At the back of a robot joint, two bundles of loose wires must be tied down so that their twist doesn't reach the circuit board's plugs.

- Datum: the joint's axis, and the tops of two M3 pillars, z = 0. The pillars stand at radius 41 mm, 60° either side of the x axis.
- First bundle: goes down the axis into a 17 mm bore. A loose bush, 23 mm across, ends 0.5 mm below z = 0 and must not creep out.
- Second bundle: goes down at y = 0 on the x side, past a motor casing 92 mm across.
- Each bundle: three wires side by side, 8.8 mm across and up to 3.5 mm thick, with a tie 2.5 mm wide.
- Plugs, up to 10.8 × 5.2 mm, stand higher than z = 0 at x 1, y ±35 and x 21, y ±14.
- Pull: allow 10 N per bundle.
- Yearly need: 1,200.

Both bundles run along the axis, so each needs an upright tongue. I cut the bracket from 2 mm 5052-H32, which takes a 2 mm inside bend, fold two tongues up, and tumble it to take off the sharp edges.

The first tongue's face is at x 1.75, so the wires' middle lies practically on the axis. The second's is at x 47.75, which keeps its wires clear of the casing's 46 mm radius. Each tongue stands 10.5 mm high and 8 mm wide, with an 11 mm head that keeps the tie on.

The plugs decide the plan. A 5 mm cross-bar at x 9.25 runs between the two groups, then turns at 45° to the pillars. It stays more than 3 mm from every plug, and covers the bush's edge.

A pull on the outer tongue bends the 8 mm strip that leads to it with 10 N × 38 mm / 5.3 mm³ = 72 MPa, against a yield of about 190.

The part in FreeCAD (millimetres):

```python
"""Large cable bracket."""

import math
import FreeCAD as App
import Part
from FreeCAD import Vector

CLEAR = {2: 2.4, 2.5: 2.9, 3: 3.4, 4: 4.5, 5: 5.5, 6: 6.6, 8: 9}  # ISO 273
PILLAR_START = 60
TONGUE_SET = 1.75  # a bracket's tongues beside the axis and the casing

# J1 and J3: size 25 hat gear, 85 x 13 motor, 6806 and 6704 bearings
case_d = 92
pillar_pcd = 82

SHEET, BEND_R = 2, 2
LEG_W, LEG_PAD = 5, 8
TONGUE_W, TONGUE_L, TONGUE_HEAD = 8, 10.5, (2, 11)

bar = TONGUE_SET + 7.5
screw = (pillar_pcd / 2, PILLAR_START)
tongues = [(TONGUE_SET, -1), (case_d / 2 + TONGUE_SET, 1)]


def polar(r, angle):
    return r * math.cos(math.radians(angle)), r * math.sin(math.radians(angle))


def bracket_screws():
    return [polar(screw[0], side * screw[1]) for side in (1, -1)]


def polygon_face(points):
    return Part.Face(Part.makePolygon(points + points[:1]))


def tongue(length, face, z):
    """A strip along +z, with a head that keeps the cable tie on it."""
    half = [(0, TONGUE_W / 2), (length - TONGUE_HEAD[0], TONGUE_W / 2), (length - TONGUE_HEAD[0], TONGUE_HEAD[1] / 2), (length, TONGUE_HEAD[1] / 2)]
    return polygon_face([Vector(face, -y, z + h) for h, y in half] + [Vector(face, y, z + h) for h, y in half[::-1]])


def bracket_legs():
    """Two legs that turn 45 degrees at the knees, rounded on the outside."""
    x, y = polar(*screw)
    knee = y - abs(x - bar)
    w = LEG_W / 2
    d = w * math.sqrt(0.5)
    mitre = w * math.tan(math.radians(22.5))
    half = [(bar + w, knee - mitre), (x + d, y - d), (x - d, y + d), (bar - w, knee + mitre)]
    outline = half + [(px, -py) for px, py in half[::-1]]
    legs = polygon_face([Vector(px, py, 0) for px, py in outline]).extrude(Vector(0, 0, SHEET))
    knees = [e for e in legs.Edges
             if e.BoundBox.ZLength > SHEET / 2 and abs(e.CenterOfMass.x - (bar - w)) < 1e-4]
    return legs.makeFillet(w, knees)


def bracket_plate():
    """What stays flat: two legs, and the spine as far as the bends."""
    roots = [bar] + [face - looks * (SHEET + BEND_R) for face, looks in tongues]
    spine = Part.makeBox(max(roots) - min(roots), TONGUE_W, SHEET, Vector(min(roots), -TONGUE_W / 2, 0))
    pads = [Part.makeCylinder(LEG_PAD / 2, SHEET, Vector(x, y, 0)) for x, y in bracket_screws()]
    plate = bracket_legs().multiFuse([spine] + pads)
    for x, y in bracket_screws():
        plate = plate.cut(Part.makeCylinder(CLEAR[3] / 2, SHEET + 2, Vector(x, y, -1)))
    return plate.removeSplitter()


rise = SHEET + BEND_R
parts = []
for face, looks in tongues:
    root = face - looks * rise
    section = polygon_face([
        Vector(root, -TONGUE_W / 2, 0),
        Vector(root, TONGUE_W / 2, 0),
        Vector(root, TONGUE_W / 2, SHEET),
        Vector(root, -TONGUE_W / 2, SHEET),
    ])
    parts.append(section.revolve(Vector(root, 0, rise), Vector(0, -looks, 0), 90))
    parts.append(tongue(TONGUE_L - rise, face, rise).extrude(Vector(-looks * SHEET, 0, 0)))

bracket = bracket_plate().multiFuse(parts).removeSplitter()

result = bracket
Part.show(result)
```
